In the base of a robot arm, a hollow spindle hangs in the output of a reducer, carries a large gear that spins freely on it, and keeps the gear's grease away from the cables that pass up the middle into a 50 mm hole in the turret above. Measured down from the reducer's output face, the reducer offers a 71 mm recess to 5 mm and a 64 mm bore from there to 37 mm; the gear's two 60 × 78 × 10 bearings lie between 76 and 96 mm, and a 60 × 80 × 8 lip seal between 109 and 117 mm, which the spindle enters blind from above. The spindle turns with the arm at up to 25 rpm, the gear runs at about 840 rpm against it and pushes sideways with up to 490 N at 78 mm, and 1,500 are needed a year.

The side load is small: 490 N at 41 mm below the reducer's bore is 20 N m, and a 60 mm tube bored to 50 mm has about 11,000 mm³ of section modulus, so it sees 2 MPa. Fits decide the part, not strength. I turn it from 42CrMo4 bar and grind the seats.

A 70 mm collar, 4 mm thick, rests in the recess and sets the height, 1 mm below the output face. Under it the 64 mm seat has 0.04 mm of interference and is shrunk in, so no screw or key takes room from the cables. The bearings go on from below, up to the shoulder where 64 mm steps down to 60 mm, and a circlip in a 57 mm groove holds them. The groove still leaves 3.5 mm of wall.

The lower end starts at 56 mm and rises to the seal's diameter on a 25° cone, so that it opens the lip instead of folding it. The bore matches the turret's 50 mm, which leaves the harness no step.

The part in build123d (millimetres):

```python
"""J1 spindle, upright as in the arm. z counts up from the underside of the base; the reducer's output face is at z = 482."""

import math
from dataclasses import dataclass
from build123d import *

LEAD_IN = 0.5
SEAL_LEAD, SEAL_NOSES = 25, {35: 32, 40: 36.8, 60: 56}  # DIN 3760: the angle of the cone that opens a lip; shaft: the most that its small end may be
PLAY = 0.04  # comes off a spigot
TIGHT = 0.01  # goes on a bearing's journal, k5
SHRUNK = 0.02  # goes on each side of the seat that is shrunk into the reducer


def half_section(points, radius=0):
    """A face of (r, z) corners, to be revolved about z."""
    face = Face(Wire.make_polygon([(r, 0, z) for r, z in points]))
    return face.fillet_2d(radius, [v for v in face.vertices() if v.X > 0]) if radius else face


@dataclass(frozen=True)
class Round:
    """A turned profile along z: from start, steps of (diameter, up to z), outside and inside. Outer corners are chamfered.
    nose: the first larger step enters a lip seal from the side of its spring, and rises as a cone from this diameter, or from the step before it."""
    start: float
    outside: tuple
    inside: tuple = ()
    edge: float = LEAD_IN
    nose: float = 0

    @property
    def end(self):
        return self.outside[-1][1]

    def side(self, inner=False):
        steps = (self.inside or ((0, self.end),)) if inner else self.outside
        air, points, z0, nose = -1 if inner else 1, [], self.start, 0 if inner else self.nose
        for k, (d, z1) in enumerate(steps):
            drops = [air * (d - steps[n][0]) / 2 if 0 <= n < len(steps) else d for n in (k - 1, k + 1)]
            c0, c1 = (max(0, min(self.edge, drop / 2)) if d else 0 for drop in drops)
            run = c0
            if 0 < nose < d:
                c0, nose = drops[0] if k else (d - nose) / 2, 0
                run = c0 / math.tan(math.radians(SEAL_LEAD))
            points += [(d / 2 - air * c0, z0), (d / 2, z0 + run), (d / 2, z1 - c1), (d / 2 - air * c1, z1)]
            z0 = z1
        return list(dict.fromkeys(points))

    def section(self):
        return half_section(self.side() + self.side(True)[::-1])


SUMP_BOTTOM = 362
J1_HOLLOW = 64
J1_OUTPUT_Z = 482
J1_BEARING, J1_BEARING_Z, J1_SEAL = (60, 78, 10), 386, (60, 80, 8)  # bore, outside, width
J1_SHOULDER = J1_BEARING_Z + 2 * J1_BEARING[2]
J1_CLIP_GROOVE = (57, 2.15)
SPINDLE_TOP, SPINDLE_BORE, SPINDLE_COLLAR, SPINDLE_FIT_Z = J1_OUTPUT_Z - 1, 50, (70, J1_OUTPUT_Z - 5), 445
J1_SPINDLE = Round(SUMP_BOTTOM, ((J1_BEARING[0] - PLAY, J1_BEARING_Z - 1), (J1_BEARING[0] + TIGHT, J1_SHOULDER), (J1_HOLLOW - PLAY, SPINDLE_FIT_Z - 1),
                                 (J1_HOLLOW + 2 * SHRUNK, SPINDLE_COLLAR[1]), (SPINDLE_COLLAR[0], SPINDLE_TOP)), ((SPINDLE_BORE, SPINDLE_TOP),), nose=SEAL_NOSES[J1_SEAL[0]])

with BuildPart() as spindle:
    revolve(J1_SPINDLE.section(), Axis.Z)
    with BuildSketch(Plane.XY.offset(J1_BEARING_Z)):
        Circle(J1_BEARING[0])
        Circle(J1_CLIP_GROOVE[0] / 2, mode=Mode.SUBTRACT)
    extrude(amount=-J1_CLIP_GROOVE[1], mode=Mode.SUBTRACT)

result = spindle.part
```
